Each rear corner of a tracked mower hangs its track beam from the main rail through one upright. Design that upright. Heights are from the floor, widths from the machine's centreline, in mm.

- Rail: outer face at 335, from 297 to 337 high. The upright ends level with the rail's rear end.
- Track: inner edge at 365, moving.
- An arm, 30 high and resting on the beam's top at 163, leads outwards from the upright to the track beam.
- An 8 thick motor plate joins the rear edge, between 165 and 297 high, and brings in up to 115 N m of drive torque about the cross axis.
- A hard landing pushes up with 2.4 kN, 95 outboard of the upright's middle.
- A closing cap goes on top and must stay below the rail's top.
- Mud and wet; 800 a year.

Only 30 mm lies between rail and moving track, so the upright must be thin across the machine and can be deep along it. A 20 × 50 × 2 box section leaves 10 mm to the track.

Landing bends it the weak way: 2.4 kN × 95 mm = 228 N m, about 135 MPa. S355 gives a factor of 2.6 where S235 would give 1.7, and shocks come often here. The 50 mm depth takes the motor's 115 N m at about 40 MPa.

It is sawn square to 170 mm. That runs from the beam's top at 163 to 333, lapping 36 of the rail's 40 mm for a long weld and leaving room for the cap. It is welded, then coated with the frame.

The model, in CadQuery:

```python
"""Rear post, drawn lying down: x runs up the post from its foot (163 above the floor), y across the machine and z along it."""

import cadquery as cq

BEAM_TOP = 163
RAIL_Z = 317
RAIL_H = 40
TUBE_WALL = 2
RAIL_TOP = RAIL_Z + RAIL_H / 2
POST_L = 50
POST_W = 20
CAP_T = 2
POST_TOP = RAIL_TOP - 2 * CAP_T


def tube_section(w, h, wall):
    return (
        cq.Sketch()
        .rect(w, h)
        .vertices()
        .fillet(2 * wall)
        .reset()
        .face(
            cq.Sketch().rect(w - 2 * wall, h - 2 * wall).vertices().fillet(wall),
            mode="s",
        )
    )


w = POST_W
h = POST_L
length = POST_TOP - BEAM_TOP
wall = TUBE_WALL

result = cq.Workplane("YZ").placeSketch(tube_section(w, h, wall)).extrude(length)
```
